A lift-out floor panel beside a running trolley needs its free edge stiffened, and feet and tools kept from sliding off it.

- Panel: expanded aluminium, 487 x 160 mm, 5 mm thick. One corner has a notch 316 mm along and 64 mm deep for the trolley.
- Line to be stiffened: 64 mm in from the notched long edge, over the panel's full length.
- Supports: a 20 mm ledge under each short end; the far long edge rests on a floor bearer.
- Fixed structure stands at both short ends, and the panel must lift out freely between.
- Load: 1 kN from one foot on the 96 mm strip beside the notch.
- Room above the panel: 75 mm, under moving parts.
- Outdoors, with road salt. Six a year.

Expanded metal alone is too limp to span between the ledges, so the edge needs a small beam, and the same piece can be the toe stop. I use 6061-T6 flat bar, 40 x 6 mm, sawn to length and welded on edge to the panel's top.

A foot on the 96 mm strip puts about half its load on the far bearer. The bar then carries 500 N over 447 mm between ledges: 500 x 447 / 4 / 1,600 = 35 MPa, against the 66 I allow beside a weld. It sags 0.4 mm. Laid flat, the same bar would have less than a sixth of that strength.

At 40 mm it stays well under the moving parts. Its length is 483 mm, 2 mm short of the panel at each end, so it doesn't catch when the panel is lifted.

The part in build123d (millimetres):

```python
"""Short kerb."""

from build123d import *

TUBE = 76
LIGHT = 38
PITCH = 1024  # between the long beams
STRINGER_XS = (480, -405)
PANEL_PLAY = 2
KERB = (6, 40)
GLAND_PLATE_XS = (290, STRINGER_XS[0] + LIGHT / 2)
SHORT_SPAN = PITCH - TUBE / 2 - GLAND_PLATE_XS[1]  # of the lift-out panel beside it


def rod(d, start, way, length, mode=Mode.ADD):
    """A cylinder from a point along a direction, in the part being built."""
    add(Solid.make_cylinder(d / 2, length, Plane(start, z_dir=way)), mode=mode)


def hole(d, start, way, depth):
    rod(d, start, way, depth, Mode.SUBTRACT)


def bar(w, h, length, holes=()):
    """Flat bar along X from 0."""
    with BuildPart() as flat:
        with BuildSketch(Plane.YZ):
            Rectangle(w, h)
        extrude(amount=length)
        for drilled in holes:
            hole(*drilled)
    return flat.part


result = bar(*KERB, SHORT_SPAN - 2 * PANEL_PLAY)
```
